Two angular contact bearings face each other in a water cannon's swivel. How hard the cover presses them together depends on the gap left under its flange, and machining scatter makes each gap different. This part fills it.

- It lies between two flat faces; the cover's is 134 mm outside.
- The cover's 109.9 mm spigot passes through it.
- Four M6 screws pass on a 61 mm radius, at 30, 150, 210 and 330 degrees.
- Nominal gap: 0.5 mm. The fitter must be able to match it on the bench, without a grinder, leaving no play and no more than 0.03 mm of preload.
- It stays clamped for life beside spray and grease.
- 120 a year.

A solid shim would mean a stock of many thicknesses, or grinding each one. I use laminated stainless stock, 0.8 mm thick, whose layers peel off by 0.025 mm. The fitter bolts up, feels for play, peels a layer and tries again. One step is smaller than the 0.03 mm of preload allowed, so the right setting can be reached wherever the ring starts out at least as thick as the gap.

So the stock is thicker than the nominal gap of 0.5 mm, as peeling can't add to it. In a gap of 0.6 mm a 0.5 mm ring would leave 0.1 mm of preload, over three times what is allowed, and no play to warn the fitter. Stock of 0.8 mm serves every gap up to that size. At the nominal gap twelve layers come off; a dial gauge on the spindle reads the play, and so tells how many can go at once.

The ring is milled, with the stock clamped between plates: a laser would weld the layers together at the edges, and they would no longer peel. It fills the flange faces out to 134 mm, so that the clamping force spreads and the thin layers stay flat. The 110.4 mm bore clears the spigot by 0.25 mm all round and doesn't compete with it for centring. Four 6.6 mm holes let the screws through and keep the ring from turning. Stainless, because rust between the layers would alter the thickness that was just set.

The part in CadQuery (millimetres):

```python
"""Bearing shim."""

import math
import cadquery as cq

SWIVEL_R, BOLT_R, BOLT_ANGLES = 67, 61, (30, 150, 210, 330)
SHIM_T = 0.8  # as supplied; peeled at assembly to the gap, nominally 0.5
CLEAR = {3: 3.4, 4: 4.5, 5: 5.5, 6: 6.6, 8: 9, 10: 11, 12: 13}


def polar(radius, angle, centre=(0, 0)):
    return centre[0] + radius * math.cos(math.radians(angle)), centre[1] + radius * math.sin(math.radians(angle))


SWIVEL_BOLTS = [polar(BOLT_R, a) for a in BOLT_ANGLES]

shim = (
    cq.Workplane("XY")
    .circle(SWIVEL_R)
    .circle(55.2)
    .pushPoints(SWIVEL_BOLTS)
    .circle(CLEAR[6] / 2)
    .extrude(SHIM_T)
)

result = shim
```
